Drone batteries are changed after every flight, by hand and in the field. Four of these hold the two battery covers.
- A cover's flange, 0.9 mm thick, has an 11 mm hole. In it, on a fixed ledge, lies a rubber washer of 9 x 3.8 x 1.2 mm, which should be squeezed to the flange's thickness so that vibration can't undo the fixing.
- Below the ledge, on the same axis, is a fixed M4 thread, open to at least 10 mm below the flange's top face.
- Fingers turn it with about 0.3 N m. No tools, no sharp edges.
- Free space: 35 mm out from the axis and 25 mm high, except toward the cover's dome. That rises from the flange 12 mm from the axis, and is 5 mm high at 15 mm and 13 mm high at 22 mm.
- Build 120 a year.

Fingers need something to hold: at 20 mm across, 0.3 N m takes 30 N at the rim. A height of 15 mm gives them room, and a 2 mm round on top keeps it blunt.

The underside does two jobs at one level. The outer rim presses on the cover's flange; a central boss of 10 mm presses the washer down from 1.2 to 0.9 mm, and the rubber's drag then keeps it tight.

Threads in nylon would wear out with daily use, so the boss has a 5 mm hole, 9 deep, for a brass M4 insert that holds a steel stud.

Between boss and rim it is hollow, with walls and four ribs of 1.6 mm and a 2 mm top. In sintered PA12 the hollow costs nothing and saves powder and weight.

The model, in CadQuery:

```python
"""Knob. A stainless stud is locked in its brass insert. It is hollow from below, between four ribs."""

import cadquery as cq

M4_INSERT_HOLE = 5
LEAD_IN = 0.5
KNOB_D = 20
KNOB_H = 15
KNOB_ROUND = 2
KNOB_WALL = 1.6
INSERT_BORE = 9
PILLAR_D = 10
UP = (True, True, False)

pocket_h = KNOB_H - KNOB_ROUND
pockets = (
    cq.Workplane("XY")
    .circle(KNOB_D / 2 - KNOB_WALL)
    .circle(PILLAR_D / 2)
    .extrude(pocket_h)
    .cut(cq.Workplane("XY").box(KNOB_D, KNOB_WALL, pocket_h, centered=UP))
    .cut(cq.Workplane("XY").box(KNOB_WALL, KNOB_D, pocket_h, centered=UP))
)

knob = (
    cq.Workplane("XY")
    .circle(KNOB_D / 2)
    .extrude(KNOB_H)
    .edges(">Z")
    .fillet(KNOB_ROUND)
    .edges("<Z")
    .chamfer(LEAD_IN)
    .cut(pockets)
    .cut(cq.Workplane("XY").circle(M4_INSERT_HOLE / 2).extrude(INSERT_BORE))
)

result = knob
```
